- Covers the belly of a desk robot and wraps round both hips, over the lower ends of the openings kept for future arms.
- All sizes in mm from desk level under the neck's axis: x right, y forward, z up.
- The common outer surface runs in the middle through y = 61 at z = 18, 70 at z = 50 and 78 at z = 80. It is 84 to 86 from the centre at the hips.
- The carrying structure lies 2.8 under it in front, with a window in the middle, 84 wide from z = 28 to 74. At the hips its flank is only 74 from the centre at z = 62, with no fixing points there. The arm opening in each flank reaches down to z = 58; it spans y = -4 to 26 at z = 62 and y = -9 to 31 at z = 65.
- M2 threads in flat bosses, 2.5 under the surface: about (±60.5,68.5,130) and (±53.5,57,35.5).
- The chest cover's lower edge is at z = 82 in the middle and climbs at the sides. The lower back cover begins at about y = -18 on the hips.
- A power board inside, from z = 23 to 69, needs air from the front.
- Hips get knocked in handling. Two a year.

The hips decide this part. The skin stands about 12 mm off the structure there and cannot be screwed down, so each side becomes a free wing of 2 mm wall. A knock would bend it at its root. I put a rib 3 mm thick inside each wing at z = 62, ending 0.5 mm short of the structure's flank. A knock closes that gap, and the structure then takes the load. The rib's middle lies over the arm opening, so only its ends land on the flank: some 15 mm in front, and the last 1 to 6 mm behind. In normal use nothing touches.

Four screws hold the front, each on a pad that reaches the boss. A curved slot, 2.4 mm wide, crosses the belly at about z = 60 and lets air in to the power board; its lips are rounded by 0.5 mm. Each flank also has a short curved slot and a notch.

White PLA, printed upright on the lower edge, suits two a year and gives the same level layer lines as on the rest of the body. It needs supports: the lower edge slants, the wings' tips start about 30 mm higher, and the ribs' undersides are level.

The model, in build123d:

```python
"""Belly cover."""

import math
from functools import cache
from build123d import *

WALL = 2
EDGE_R, LIP_R = 0.8, 0.5  # round other covers' edges (this one's stay sharp), and the lips of the slots
HEAD_SEAT = 1.2  # floor of the screw heads' counterbores
BOSS_SEAT = 2.5  # where a cover's pad meets the structure's boss
PAD_D = 5.6
CLEARANCE = {2: 2.4, 2.5: 2.9, 3: 3.4}
COUNTERBORE = {2: 4.3, 3: 6.2}
WIDE_PLAY = 0.5  # where two prints' tolerances add up
TORSO_ROWS = [
    (-14, 53, 44, 3.8, -8, 52.5, -39, 47, -42, 41, -47, -52),
    (2, 61, 53, 3.6, -8, 60.5, -37, 53.5, -41, 47, -48, -54),
    (18, 69, 61, 3.4, -8, 68.5, -32, 57, -39.5, 49, -49.5, -56),
    (34, 77, 66, 3.1, -8, 76.5, -27.5, 60, -38, 51, -51, -58),
    (50, 84, 70, 2.8, -7, 84, -25, 62.5, -37.5, 53.5, -52.5, -60),
    (64, 86.5, 74, 2.9, -5, 86.5, -24.5, 64.5, -37, 55.5, -53.5, -61),
    (80, 85.5, 78, 3, 1, 85, -25.5, 66, -36.5, 57.5, -54, -62),
    (98, 84, 80.5, 3.3, 9, 83, -27, 67.5, -36, 59, -54, -62),
    (118, 83.5, 79.5, 3.3, 13, 82, -28, 68.5, -35, 59.5, -54, -62),
    (140, 83, 75.5, 3.3, 13, 81, -27, 70.5, -34, 59, -54, -61.5),
    (160, 81.5, 67, 3.1, 11, 78.5, -24, 71.5, -32, 58.5, -53, -60),
    (176, 78.5, 58, 2.7, 8, 76, -19, 70, -32, 58, -51, -57.5),
    (189, 73.5, 47, 2.3, 5, 70.5, -16, 65, -32, 55, -48.5, -54.5),
    (201, 60.5, 36.5, 1.8, 2, 57.5, -16, 54, -32, 48, -45.5, -51),
    (211, 50, 26.5, 1.9, -1, 48, -17, 46.5, -32, 42, -43.5, -48),
    (220, 42.5, 16.5, 2.3, -6, 41.5, -20, 40.5, -32, 36.5, -41.5, -45),
    (227, 36.5, 8, 2.7, -11, 36, -22, 35, -31, 31, -39.5, -42.5)]
CREASES = {1: 5, 2: 2, 3: 3}  # how softly the three corners on each half of the body's back turn, from the middle outward
BELLY_LINE = [(0, 61, 18), (20, 60, 18), (40.5, 57.5, 17.5, 3), (58, 52.5, 34), (71, 45, 52), (77, 37, 57.5, 5), (81, 12, 52), (82, -16, 47, 2), (86.5, -14, 66, 2), (85, 10, 68.5),
              (83.5, 35, 72, 3), (81.5, 46, 84), (80, 50.5, 98), (80, 50, 112), (79.5, 49.5, 127), (75, 55, 136),
              (63, 66, 138), (46.5, 74, 132.5, 2), (44, 76, 120), (41, 78, 107), (35, 79, 91), (26, 79, 81.5), (14, 79, 79.5), (0, 79, 79.5)]
CHEST_SCREWS = [(0, 79, 86.5), (44.5, 63, 161.5), (56, 13, 205)]
BELLY_SCREWS = [(60.5, 68.5, 130), (53.5, 57, 35.5)]
UPPER_BACK_SCREWS = [(73.3, -32.5, 120), (57, -0.5, 205)]
LOWER_BACK_SCREWS = [(73.3, -33, 100.5)]
FLANK_LINE = [(68, -10), (72, 42), (76, 85), (78, 125), (77, 165), (72, 195), (60, 235)]  # (x, z) of the faces for the arm mounts
BELLY_SLOT = [(0, 60), (16, 59.5), (31, 58.7), (38.5, 60)]  # (x, z)
BELLY_SLOT_WIDTH = 2.4
BELLY_SIDE = 45  # degrees; the side slot and the notch that follows it are cut square to this flank
BELLY_SIDE_SLOT = [(-12.8, 65.5), (-3.5, 72), (6.1, 81)]
BELLY_NOTCH = [(10.5, 85), (19, 89.5), (30, 90), (30, 100), (21.5, 98.5), (8.5, 87.5)]
WING_RIB = dict(z=62, thickness=3, y=(-10, 48))  # inside each wing; a knock sets it down on the structure's flank
UP = (Align.CENTER, Align.CENTER, Align.MIN)


def faired(rows, steps):
    """More rows between the given ones, on a smooth curve through them."""
    poles = list(rows)
    for _ in range(20):
        for i in range(1, len(rows) - 1):
            poles[i] = [(6 * v - a - b) / 4 for v, a, b in zip(rows[i], poles[i - 1], poles[i + 1])]
    return [[(1 - t) * a + t * b + t * (1 - t) * ((2 - t) * (p - a) + (1 + t) * (q - b)) for a, b, p, q in zip(rows[i], rows[i + 1], poles[i], poles[i + 1])]
            for i in range(len(rows) - 1) for t in (k / steps for k in range(steps))] + [rows[-1]]


def quadrant(z, half, end, fullness, mid, count):
    """Points of a quarter section, from the widest line round to the centre plane."""
    swell = 3 / (2 + math.cos(math.pi / 2 / count))
    turns = [(math.cos(k * math.pi / 2 / count), math.sin(k * math.pi / 2 / count)) for k in range(count + 1)]
    return [Vector(half * c * r, mid + (end - mid) * s * r, z) for c, s in turns for r in [swell * (abs(c) ** fullness + s ** fullness) ** (-1 / fullness)]]


def both_sides(half):
    """A closed ring from its right half, which starts and ends on the centre plane."""
    return [*half, *((-x, *rest) for x, *rest in map(tuple, half[-2:0:-1]))]


def closed_curve(points, corners):
    """A smooth closed curve along the points, which turns tightly at the corners {index: rounding}."""
    poles = []
    for i, p in enumerate(points):
        before, after = (p + (q - p) * min(corners.get(i, 0) / (q - p).length, 0.35) for q in (points[i - 1], points[(i + 1) % len(points)]))
        poles += [before, p, after] if i in corners else [p]
    return Wire([Edge.make_bspline(poles, range(len(poles) + 1), 3, periodic=True)])


def lofted(rings, depth, corners=None):
    """The solid through the rings of points, its surface moved inward by depth (a size, or a function of the point)."""
    sections = []
    for k, ring in enumerate(rings):
        below, above, moved = rings[max(k - 1, 0)], rings[min(k + 1, len(rings) - 1)], []
        for i, p in enumerate(ring):
            along = (p - ring[i - 1]).normalized() + (ring[(i + 1) % len(ring)] - p).normalized()
            moved.append(p - along.cross(above[i] - below[i]).normalized() * (depth(p) if callable(depth) else depth) * 2 / along.length)
        if k in (0, len(rings) - 1):
            level = sum(p.Z for p in moved) / len(moved)
            moved = [Vector(p.X, p.Y, level) for p in moved]
        sections.append(closed_curve(moved, corners or {}))
    return Solid.make_loft(sections)


@cache
def torso_skin(depth=0):
    rings = []
    for z, half, front, fullness, mid, x3, y3, x2, y2, x1, y1, back in faired(TORSO_ROWS, 2):
        rear = [(0, back, z), (x1 / 2, back + (y1 - back) / 5, z), (x1, y1, z), (x2, y2, z), (x3, y3, z)]
        rings.append([Vector(p) for p in both_sides(rear + quadrant(z, half, front, fullness, mid, 7))])
    return lofted(rings, depth, {i: r for k, r in CREASES.items() for i in (k + 1, len(rings[0]) - k - 1)})


def wedge(line, apex, axis, reach=170):
    """All that lies within a cover's outline as seen from a point inside the body, so that the cover's edge stands square to its skin."""
    apex, axis, points = Vector(apex), Vector(axis).normalized(), [Vector(p[:3]) for p in line]

    def leg(i, j):
        j %= len(line)
        own, other = (min(line[k][3] / (points[j] - points[i]).length, 0.5) if len(line[k]) > 3 else None for k in (i, j))
        return points[i] + (points[j] - points[i]) * (own or 1 - (other or 0.5))

    def far(*poles):
        depths = [(p - apex).dot(axis) / reach for p in poles]
        poles = [apex + (p - apex) / depth for p, depth in zip(poles, depths)]
        return Edge.make_bezier(*poles, weights=depths) if len(poles) > 2 else Edge.make_line(*poles)

    edges = []
    for i, p in enumerate(points):
        end, start = leg(i, i + 1), leg((i + 1) % len(line), i)
        edges += [far(leg(i, i - 1), p, end)] + ([far(end, start)] if (end - start).length > 0.001 else [])
    return Solid.make_loft([Vertex(apex), Wire(edges)], ruled=True)


def cover_blank(skin, line, apex, axis, edge=EDGE_R):
    """The solid under a cover, with the cover's outer edge rounded unless edge is 0."""
    with BuildPart() as blank:
        add(skin)
        add(wedge(line, apex, axis), mode=Mode.INTERSECT)
        flanks = [f for f in blank.faces() if any((Vector(v) - apex).length < 0.01 for v in f.vertices())]
        if edge:
            fillet([e for f in flanks for e in f.edges() if e.distance_to(apex) > 1], edge)
    return blank.part


def seat(skin, point):
    """The place on the skin nearest to the point, with z outward."""
    face = min(skin.faces(), key=lambda f: f.distance_to(point))
    at = face.closest_points(point)[0]
    return Plane(at, z_dir=face.normal_at(at)).location


def seats(skin, points, sides=(1, -1)):
    return [seat(skin, (side * x, y, z)) for x, y, z in points for side in (sides if x else (1,))]


def sunk(places, depth):
    return [place * Pos(0, 0, -depth) for place in places]


@cache
def torso_seats():
    return {name: seats(torso_skin(), points) for name, points in
            (("Chest cover", CHEST_SCREWS), ("Belly cover", BELLY_SCREWS), ("Upper back cover", UPPER_BACK_SCREWS), ("Lower back cover", LOWER_BACK_SCREWS))}


def screw_seats(places):
    """In a cover: a pad behind, a clearance hole and a counterbore for each M2 screw."""
    with Locations(*sunk(places, BOSS_SEAT)):
        Cylinder(PAD_D / 2, BOSS_SEAT - HEAD_SEAT, align=UP)
        Cylinder(CLEARANCE[2] / 2, 12, mode=Mode.SUBTRACT)
    with Locations(*sunk(places, HEAD_SEAT)):
        Cylinder(COUNTERBORE[2] / 2, 8, align=UP, mode=Mode.SUBTRACT)


def lips(cover, skin):
    """The edges in which the last feature meets the cover's outer skin."""
    return [e for e in cover.edges(Select.NEW) if skin.shell().distance_to(e @ 0.5) < 0.01]


flank = Plane.XZ.rotated((0, 0, -BELLY_SIDE)).offset(-75)
with BuildPart() as ribs:
    with BuildSketch(Plane.XZ.offset(-WING_RIB["y"][0])):
        with Locations((0, WING_RIB["z"])):
            Rectangle(200, WING_RIB["thickness"], align=(Align.CENTER, Align.MIN))
        Polygon(*((x + WIDE_PLAY, z) for x, z in FLANK_LINE), *((-x - WIDE_PLAY, z) for x, z in FLANK_LINE[::-1]), align=None, mode=Mode.SUBTRACT)
    extrude(amount=WING_RIB["y"][1] - WING_RIB["y"][0], dir=(0, 1, 0))
    add(torso_skin(WALL / 2), mode=Mode.INTERSECT)
with BuildPart() as cover:
    add(cover_blank(torso_skin(), both_sides(BELLY_LINE), (0, -45, 85), (0, 1, 0), 0))
    add(torso_skin(WALL), mode=Mode.SUBTRACT)
    add(ribs.part)
    with BuildSketch(Plane.XZ.offset(-44)):
        SlotArc(Edge.make_spline([Vector(-x, z) for x, z in BELLY_SLOT[:0:-1]] + [Vector(p) for p in BELLY_SLOT]), BELLY_SLOT_WIDTH)
    extrude(amount=-50, mode=Mode.SUBTRACT)
    fillet(lips(cover, torso_skin()), LIP_R)
    with BuildPart(mode=Mode.SUBTRACT):
        with BuildSketch(flank):
            SlotArc(Edge.make_three_point_arc(*BELLY_SIDE_SLOT), BELLY_SLOT_WIDTH)
        extrude(amount=-30)
        mirror(about=Plane.YZ)
    fillet(lips(cover, torso_skin()), LIP_R)
    with BuildPart(mode=Mode.SUBTRACT):
        with BuildSketch(flank) as notch:
            Polygon(*BELLY_NOTCH, align=None)
            fillet(notch.vertices(), 1.2)
        extrude(amount=-30)
        mirror(about=Plane.YZ)
    screw_seats(torso_seats()["Belly cover"])

result = cover.part
```
